Two lead batteries stand side by side on a robot's steel floor plate, on a 2 mm mat. Together they measure 154 × 181 mm and weigh 12 kg. Cases vary: either may be 2 mm oversize, so the pocket is 4 mm larger than the pair on every side.

I need a stop that keeps them from sliding: one at each end of the pocket and two along each side. That makes six per robot and 1,200 a year, all the same part. A foam pad 30 mm long, 18 mm high and 6 mm thick, faced with slip film, is stuck to its inner face to take up the gap.

In a hard stop one of them takes 30 N. Staff change the batteries through a hatch at arm's length and can hardly see the pocket, so the batteries must find their own way in. Outside the pocket 22 mm of plate is free, up to the nearest castor nut.

Batteries lowered half blind will land on any upright edge. The top of this angle therefore leans outward by 30 degrees over 12 mm and guides the case as far as the upright. Below the lip a 25 mm upright backs the whole 18 mm pad.

The pad stands 6 mm proud of the steel, though. If its top were square, a case that slides down the lip would land on it, and even a centred one, 4 mm from the steel, would catch 2 mm of it. So each pad's top edge is cut to a bevel of 6 × 6 mm before it is fitted. The slip film goes on last, in one strip 30 mm wide and 34 mm long, from the pad's lower edge up over the bevel to the lip's edge. The model shows the steel angle alone.

It is a strip of 2 mm steel, laser-cut and bent twice, 32 mm wide to suit the pad's 30 mm. The foot points away from the batteries, 20 mm long, so its two screws lie outside the pocket. The holes are 4.5 mm for M4, 18 mm apart.

The bevel keeps the load below the pad's mid-height, which is 15 mm up. Even there it would give 30 N × 15 mm/21 mm³ = 21 MPa at the bend, far below yield. Tumbling takes the burrs off edges that hands and battery cases touch, and zinc plating follows.

The model, in FreeCAD:

```python
"""Battery angle."""

import math
import FreeCAD as App
import Part
from FreeCAD import Vector

SHEET = 2
CLEAR = {3: 3.4, 4: 4.5, 5: 5.5, 6: 6.6, 8: 9}  # clearance holes, ISO 273
ANGLE_W = 32
ANGLE_FOOT = 20
ANGLE_H = 25
ANGLE_SCREW = 13
ANGLE_PITCH = 18
FLARE_L, FLARE_ANGLE = 12, 30  # the angles' lips lead the batteries in, down to the bevelled tops of the pads
SIDES = (1, -1)  # left, right


def bore(piece, places, diameter, depth, above=1):
    """Holes into the piece, down the z of each place."""
    for place in places:
        piece = piece.cut(Part.makeCylinder(diameter / 2, depth + above, place - Vector(0, 0, depth)))
    return piece


def toward(angle, distance):
    """A step in the YZ plane, at that angle up from -y."""
    a = math.radians(angle)
    return Vector(0, -distance * math.cos(a), distance * math.sin(a))


# the strip is bent at an inner radius of one thickness
inner, outer = SHEET, 2 * SHEET
setback = (inner + SHEET / 2) * math.tan(math.radians(FLARE_ANGLE / 2))
top = Vector(0, outer, ANGLE_H - setback)  # centres of the bends
heel = Vector(0, outer, outer)

lip = Vector(0, SHEET / 2 + FLARE_L * math.sin(math.radians(FLARE_ANGLE)), ANGLE_H + FLARE_L * math.cos(math.radians(FLARE_ANGLE)))
lip_outer = lip + toward(FLARE_ANGLE, SHEET / 2)
lip_inner = lip - toward(FLARE_ANGLE, SHEET / 2)
foot_outer = Vector(0, ANGLE_FOOT, 0)
foot_inner = Vector(0, ANGLE_FOOT, SHEET)


def bend(centre, radius, start, end):
    return Part.Arc(*[centre + toward(a, radius) for a in (start, (start + end) / 2, end)]).toShape()


section = Part.Wire([
    Part.LineSegment(lip_outer, top + toward(FLARE_ANGLE, outer)).toShape(),
    bend(top, outer, FLARE_ANGLE, 0),
    Part.LineSegment(top + toward(0, outer), heel + toward(0, outer)).toShape(),
    bend(heel, outer, 0, -90),
    Part.LineSegment(heel + toward(-90, outer), foot_outer).toShape(),
    Part.LineSegment(foot_outer, foot_inner).toShape(),
    Part.LineSegment(foot_inner, heel + toward(-90, inner)).toShape(),
    bend(heel, inner, -90, 0),
    Part.LineSegment(heel + toward(0, inner), top + toward(0, inner)).toShape(),
    bend(top, inner, 0, FLARE_ANGLE),
    Part.LineSegment(top + toward(FLARE_ANGLE, inner), lip_inner).toShape(),
    Part.LineSegment(lip_inner, lip_outer).toShape(),
])
section.translate(Vector(-ANGLE_W / 2, 0, 0))
angle = Part.Face(section).extrude(Vector(ANGLE_W, 0, 0))
angle = bore(angle, [Vector(side * ANGLE_PITCH / 2, ANGLE_SCREW, SHEET) for side in SIDES], CLEAR[4], SHEET)

result = angle
Part.show(result)
```
